This piece joins the elbow drive of a show figure to its wrist; one is needed a year. Distances run from the elbow's axis toward the hand. The drive's flange ends at 49.25 mm and the wrist's shoulder begins at 156 mm. From each a round pilot, 21.9 mm across and 14 mm long, points toward the other, with two opposite M3 threads 8 mm from its root. Seen from the elbow, the wrist's threads are turned 25° clockwise from the elbow's, which sets the hand. Four screw heads, 4.5 mm across, stand on the elbow flange at (±12, ±10) mm from the centre. A cover with a 29 mm bore slides over everything from 61 mm on. The elbow can put 2 N m into the arm.

Two pilots of the same size ask for a tube. A stock size in 6063-T6, 25 mm outside with a 1.5 mm wall, has a 22 mm bore and at that size slips over them with 0.1 mm to spare. Stock bores can stray further than that, so a tight tube is reamed to 22 mm, 15 mm deep, at each end.

The outside is settled by the flange's screw heads. They come within 13.4 mm of the centre, and the tube's radius is 12.5 mm. Under the cover there are 2 mm all round, enough for low M3 button heads 1.65 mm high.

Strength is ample: 2 N m over 614 mm³ is 3 MPa.

The tube is sawn to 106.75 mm, so both ends seat on their shoulders. Two 3.4 mm holes, opposite each other, are drilled 8 mm from each end. The wrist's pair is turned by the 25° that the hand needs, so fitters have no angle to set.

CAD program (build123d, mm):

```python
"""Slim right forearm. The elbow's axis is the origin, and the hand lies toward -z."""

import math
from build123d import *

Z = Vector(0, 0, 1)
DOWN = (Align.CENTER, Align.CENTER, Align.MAX)
M3_CLEAR = 3.4
SERVO_L = 58.5
SERVO_HEAD = 13.75
SERVO_TAIL = SERVO_L - SERVO_HEAD
ELBOW_FLANGE_T = 4.5
FOREARM_START = SERVO_TAIL + ELBOW_FLANGE_T
FOREARM_D = 25
FOREARM_WALL = 1.5
FOREARM_FIX = 8
SLIM_FOREARM, BROAD_FOREARM, SLIM_WRIST_TURN = 156, 96, 25  # from the elbow to the tube's end
FOREARMS = {  # length, and the turn of the holes that set its hand
    "Slim left forearm": (SLIM_FOREARM, SLIM_WRIST_TURN), "Slim right forearm": (SLIM_FOREARM, -SLIM_WRIST_TURN), "Broad left forearm": (BROAD_FOREARM, 0), "Broad right forearm": (BROAD_FOREARM, -25)}


def polar(radius, degrees):
    return radius * math.cos(math.radians(degrees)), radius * math.sin(math.radians(degrees))


def seat(at, way, across=None):
    """A place whose z runs along way."""
    return (Plane(origin=at, z_dir=way) if across is None else Plane(origin=at, x_dir=across, z_dir=way)).location


def drill_all(places, diameter, depth):
    """Inside a BuildPart: a pattern of flat-ended holes; each place is a point where the drill enters and a way that faces out of the metal."""
    if places:
        with Locations([seat(at, way) for at, way in places]):
            Cylinder(diameter / 2, depth, align=DOWN, mode=Mode.SUBTRACT)


def forearm_holes(name):
    """Two for the elbow spigot and two for the wrist spigot; the elbow's axis is the origin."""
    length, turn = FOREARMS[name]
    ways = [(z, Vector(*polar(1, angle + side))) for z, angle in ((FOREARM_START + FOREARM_FIX, 0), (length - FOREARM_FIX, turn)) for side in (0, 180)]
    return [(way * FOREARM_D / 2 - Z * z, way) for z, way in ways]


name = "Slim right forearm"

with BuildPart() as tube:
    with BuildSketch(Plane.XY.offset(-FOREARM_START)):
        Circle(FOREARM_D / 2)
        Circle(FOREARM_D / 2 - FOREARM_WALL, mode=Mode.SUBTRACT)
    extrude(amount=FOREARM_START - FOREARMS[name][0])
    drill_all(forearm_holes(name), M3_CLEAR, 2 * FOREARM_WALL)

result = tube.part
```
